- Part of a UHF helix antenna with four wires. It joins all four electrically at their lower ends, away from the feed, and holds them in place.
- Datum: the antenna's axis.
- Wires: 2.5 mm brass, centred 42 mm from the axis and 90° apart.
- Post: plastic, 22 mm across, with a shoulder 34 mm across under the cross. The cross slides down over the post from above.
- Load: only the wires' weight and light knocks.
- Dry air, with some dust.
- Quantity: four a year.

It must conduct, take solder and stay flat, so it is laser-cut from 1.52 mm brass sheet and nickel-plated. At four a year a cutting file is all the tooling it needs.

Four arms, 4 mm wide, run out to a radius of 40.7 mm. The wires' inner sides lie at 40.75 mm, so solder has only 0.05 mm to bridge.

In the middle the arms meet in a ring with a bore of 22.15 mm, which slides over the post with a thin glue line. The ring is 30 mm across, so it rests fully on the 34 mm shoulder, and its 3.9 mm width matches the arms.

The part in build123d (millimetres):

```python
"""Antenna cross. It joins the four wires at their far end from the feed."""

from build123d import *

BOND = 0.15
ANTENNA_D = 22
HELIX_R = 42
HELIX_WIRE = 2.5
CROSS_T = 1.52
CROSS_W = 4

with BuildPart() as part:
    with BuildSketch():
        Rectangle(2 * HELIX_R - HELIX_WIRE, CROSS_W)
        Rectangle(CROSS_W, 2 * HELIX_R - HELIX_WIRE)
        Circle(HELIX_R - HELIX_WIRE / 2 - 0.05, mode=Mode.INTERSECT)
        Circle(ANTENNA_D / 2 + 4)
        Circle((ANTENNA_D + BOND) / 2, mode=Mode.SUBTRACT)
    extrude(amount=CROSS_T)

result = part.part
```
